Under the sample block of a thermal cycler lie six Peltier modules. Moist room air and spilled liquid must not reach them. Two of these gaskets fill the space round them, one on the heat sink and one under the block, with all leads between. That makes 3,000 a year.

Dimensions are in mm from the block's centre.

- Block underside: 118 x 76. A plastic tray floor lies level with it, 0.6 away all round.
- Heat sink pad: 128 x 104, 4 below the block, so each gasket has 2.
- Modules: 30 x 30, centred at x 0/±35, y ±18. Nothing else locates them.
- M3 clamp screws: x ±17.5/±52.5, y ±18.
- Thermal fuse under the block: 4.1 x 5.2, at (17.5, 25).
- Sensor leads step down from the block at x 0/±36, y -34.

The block cycles between 4 and 105 °C.

Closed-cell silicone sponge takes 105 °C and stays soft in the cold. I use 3 mm sheet squeezed to 2 mm, a third of its thickness, so it closes round the leads that lie between the two layers. A steel-rule die cuts the whole shape in one stroke.

The outline is 128 x 86 mm. It covers the 0.6 mm gap round the block and reaches 4.4 mm under the tray floor, so the same piece seals that joint too.

The six openings are 30.2 mm square and leave each module 0.1 mm at each side. The webs between neighbours in a row are 4.8 mm wide. Their middle 20 mm is cut away for clamp screw and fuse, and the remaining stubs still hold the modules' corners. Short slots at both ends clear the outer screws.

Small notches let the sensor leads step down. I repeat them on the opposite edge, so the gasket is symmetrical and cannot be laid the wrong way round.

CAD program (FreeCAD, mm):

```python
"""Block gasket. Two of these, with all leads between them, shut moist air and spills out from under the block and keep each module in its place"""

import FreeCAD as App
import Part
from FreeCAD import Vector

PITCH = 9
BLOCK_FLANGE = (118, 76)
PELTIER = 30
PELTIER_PITCH = 35
PELTIER_Y = 2 * PITCH
PELTIERS = [(i * PELTIER_PITCH, j * PELTIER_Y) for j in (-1, 1) for i in (-1, 0, 1)]
ZONES = [-4 * PITCH, 0, 4 * PITCH]
SLOT_Y = (-34.3, -15)
GASKET_T = 3


def opening(x, y, length, width):
    """Cutter through the gasket, centred on x, y"""
    return Part.makeBox(length, width, GASKET_T + 2, Vector(x - length / 2, y - width / 2, -1))


length, width = (side + 10 for side in BLOCK_FLANGE)
gasket = Part.makeBox(length, width, GASKET_T, Vector(-length / 2, -width / 2, 0))
corners = [e for e in gasket.Edges if e.BoundBox.ZLength > GASKET_T / 2]
gasket = gasket.makeFillet(3, corners)

openings = [opening(x, y, PELTIER + 0.2, PELTIER + 0.2) for x, y in PELTIERS]
for y in (-PELTIER_Y, PELTIER_Y):
    openings.append(opening(0, y, PELTIER_PITCH + 10, 20))
    openings.append(opening(0, y, 3 * PELTIER_PITCH + 4.4, 5))
openings += [opening(x, s * (SLOT_Y[0] + 1.3), 4, 4) for x in ZONES for s in (1, -1)]

cutter = openings[0].multiFuse(openings[1:]).removeSplitter()
result = gasket.cut(cutter).removeSplitter()
Part.show(result)
```
